A gearmotor hangs under the deck and drives a roller above it through a toothed belt. I need its bracket, 200 a year.

Heights are from the deck's underside, depths from the toothed belt's middle plane, sideways from the roller's axis. The roller's axis is 50 above the underside. The pulleys stand 87 apart, and the belt is tensioned by moving the motor 1 mm either way. The deck has two M4 threads, 12 to each side, at depth 36.

The motor is 42 across and weighs 0.53 kg. Its mounting face is at depth 19 and looks towards the belt; it has a pilot of 22, 2 high, and two M4 threads on a 32 circle, side by side. Its pulley's hub begins at depth 12.5. At the peak of 1.6 N m the belt pulls up with 140 N. Some damp from spills is possible.

The motor's axis must hang 87 - 50 = 37 mm below the deck, adjustable by 1 mm. An angle of 3 mm DC01 steel does it with one bend, laser cut and zinc plated against damp.

The upright leg is 44 wide, just over the motor, and 61 long. It lies between motor and pulley and leaves 3.5 mm to the hub. The pilot's opening is 22.5 x 24.5 and the screw slots are 4.5 x 6.5, all upright, so the motor slides to tension the belt and stays square.

The flange points back over the motor and has two 4.5 mm holes. The motor's top is 13 mm below it, enough for the screw heads.

The peak pull acts 17.5 mm before the leg's middle. Beside the pilot's opening and the two slots 12.5 mm of width remain: 140 x 17.5 / 18.75 mm³ = 131 MPa, and there the motor's face backs the sheet.

The model, in build123d:

```python
"""Motor bracket.

y = 0 is the motor's face, at depth 19, and y grows away from the belt; z = 0 is the deck's underside.
The constants count heights from the floor, and MOTOR_FACE_Y and MOTOR_FEET count y from depth 20.
"""

import math
from build123d import *

STOUT = 3
DECK_Z, DECK_T = 772, 8
FRAME_Z = DECK_Z - DECK_T
BELT_Z = 835
BELT_T = 1
ROLLER_D = 40
ROLLER_Z = BELT_Z - BELT_T - ROLLER_D / 2
PULLEY_SPAN = 87
MOTOR_FACE_Y, MOTOR_FEET = -1, [(-12, 16), (12, 16)]
BELT_MOTOR = (42, 100, 22, 32, 4, 8, 25)
CLEAR = {3: 3.4, 4: 4.5, 5: 5.5, 6: 6.6, 8: 9, 10: 11, 12: 13}
X, Y, Z = Vector(1, 0, 0), Vector(0, 1, 0), Vector(0, 0, 1)
CUT = Mode.SUBTRACT


def around(size, middle=0):
    return middle - size / 2, middle + size / 2


def path(points, closed=True):
    """Lines through the points (u, v); a third number rounds that corner."""
    corners, runs = [Vector(p[0], p[1]) for p in points], []
    for k, (p, here) in enumerate(zip(points, corners)):
        if len(p) < 3 or not p[2]:
            runs.append([here])
            continue
        a, b = (corners[k - 1] - here).normalized(), (corners[(k + 1) % len(corners)] - here).normalized()
        half = math.acos(a.dot(b)) / 2
        runs.append([here + a * (p[2] / math.tan(half)), here + (a + b).normalized() * (p[2] / math.sin(half) - p[2]), here + b * (p[2] / math.tan(half))])
    edges = []
    for run, following in zip(runs, runs[1:] + runs[:1] * closed):
        if len(run) == 3:
            edges.append(Edge.make_three_point_arc(*run))
        if (following[0] - run[-1]).length > 1e-6:
            edges.append(Edge.make_line(run[-1], following[0]))
    return Wire(edges)


def rectangle(u, v, radius=0):
    return [(u[0], v[0], radius), (u[1], v[0], radius), (u[1], v[1], radius), (u[0], v[1], radius)]


def inset(points, by):
    """An open line of points moved to its left, with its radii."""
    corners, moved = [Vector(p[0], p[1]) for p in points], []
    ways = [(b - a).normalized() for a, b in zip(corners, corners[1:])]
    for p, here, a, b in zip(points, corners, ways[:1] + ways, ways + ways[-1:]):
        spot = here + Z.cross(a + b) * (by / (1 + a.dot(b)))
        moved.append((spot.X, spot.Y, p[2] - math.copysign(by, a.cross(b).Z) if len(p) > 2 and p[2] else 0))
    return moved


def prism(axis, points, span, mode=Mode.ADD):
    """Extrudes an outline along an axis; its points are in the other two coordinates."""
    plane, way = {"x": (Plane.YZ, X), "y": (Plane.XZ, Y), "z": (Plane.XY, Z)}[axis]
    with BuildSketch(plane.offset(span[0] * plane.z_dir.dot(way)), mode=Mode.PRIVATE) as outline:
        add(Face(path(points)))
    extrude(outline.sketch, amount=span[1] - span[0], dir=way, mode=mode)


def fold(axis, points, thickness, span):
    """Bent sheet that lies to the left of the line; corners without a radius are bent to one thickness inside."""
    line = list(points)
    for k in range(1, len(line) - 1):
        (u0, v0), (u1, v1), (u2, v2) = (p[:2] for p in points[k - 1:k + 2])
        if len(line[k]) == 2:
            line[k] = (u1, v1, thickness * (2 if (u1 - u0) * (v2 - v1) > (v1 - v0) * (u2 - u1) else 1))
    prism(axis, line + inset(line, thickness)[::-1], span)


def bosses(points, way, diameter, length, mode=Mode.ADD):
    with Locations(*[Plane(p, z_dir=way) for p in points]):
        Cylinder(diameter / 2, length, align=(Align.CENTER, Align.CENTER, Align.MIN), mode=mode)


def holes(points, way, diameter, depth):
    bosses(points, way, diameter, depth, CUT)


def circle_of(count, diameter, start=0):
    return [(diameter / 2 * math.cos(a), diameter / 2 * math.sin(a)) for a in (math.radians(start + 360 * k / count) for k in range(count))]


drop = FRAME_Z - ROLLER_Z + PULLEY_SPAN
with BuildPart() as piece:
    fold("x", [(27, 0), (-STOUT, 0), (-STOUT, -drop - 24)], STOUT, around(44))
    holes([(x, y - MOTOR_FACE_Y, 0) for x, y in MOTOR_FEET], -Z, CLEAR[4], STOUT)
    prism("y", rectangle(around(BELT_MOTOR[2] + 0.5), around(BELT_MOTOR[2] + 2.5, -drop), BELT_MOTOR[2] / 2 + 0.25), (-STOUT, 0), CUT)
    for x, z in circle_of(2, BELT_MOTOR[3]):
        prism("y", rectangle(around(CLEAR[4], x), around(CLEAR[4] + 2, z - drop), CLEAR[4] / 2), (-STOUT, 0), CUT)

result = piece.part
```
